- The second support of a cylinder's rod: it rides on the piston and keeps the piston's metal off the barrel.
- Barrel: honed steel, 16 H8.
- Piston hub: 7.96 mm across, with 3.3 mm of length free between a ring magnet and a nut. The ring can be slid on from the end.
- To be kept clear of the barrel: aluminium lands 15.4 mm across and a magnet 15.2 mm across.
- Side load: 1.5 N at the tool, 186.5 mm from the rod's bush, while this ring is 47.5 mm behind it. That puts about 6 N on the ring. Thrust that meets the tool's rim, 141 N at 9.25 mm off the axis, can add 27 N.
- Strokes of 125 mm at up to 500 mm/s, lightly greased, 0 to 60 °C.
- 2,000 a year.

With about 33 N to carry, a plain plastic ring is enough. Over 15.9 mm of width and 2.5 mm of full length the pressure is 0.8 MPa. Acetal slides well on honed steel and takes up little moisture, so it keeps its size.

I make it a closed ring, since it slides on from the hub's end and needs no slit. Outside and bore are turned from rod in one chucking, which keeps the wall even all round.

The outside is 15.9 mm, 0.1 mm under the barrel, which leaves room for warmth and tolerance. The bore is 8 mm, 0.04 mm over the hub. Pressed fully to one side, the ring still holds the lands 0.23 mm from the barrel. Its length of 3.1 mm leaves 0.2 mm free, so the nut can't squeeze it. Both outer edges are chamfered 0.3 mm to ride over the grease and enter the barrel easily.

The part in CadQuery (millimetres):

```python
"""Wear ring."""

import cadquery as cq

BORE = 16
EDGE = 0.3
WEAR_RING_D = BORE - 0.1
WEAR_RING_BORE = 8
WEAR_RING_L = 3.1

result = (
    cq.Workplane("XY")
    .circle(WEAR_RING_D / 2)
    .extrude(WEAR_RING_L)
    .faces("<Z or >Z")
    .edges()
    .chamfer(EDGE)
    .cut(cq.Workplane("XY").circle(WEAR_RING_BORE / 2).extrude(WEAR_RING_L))
)
```
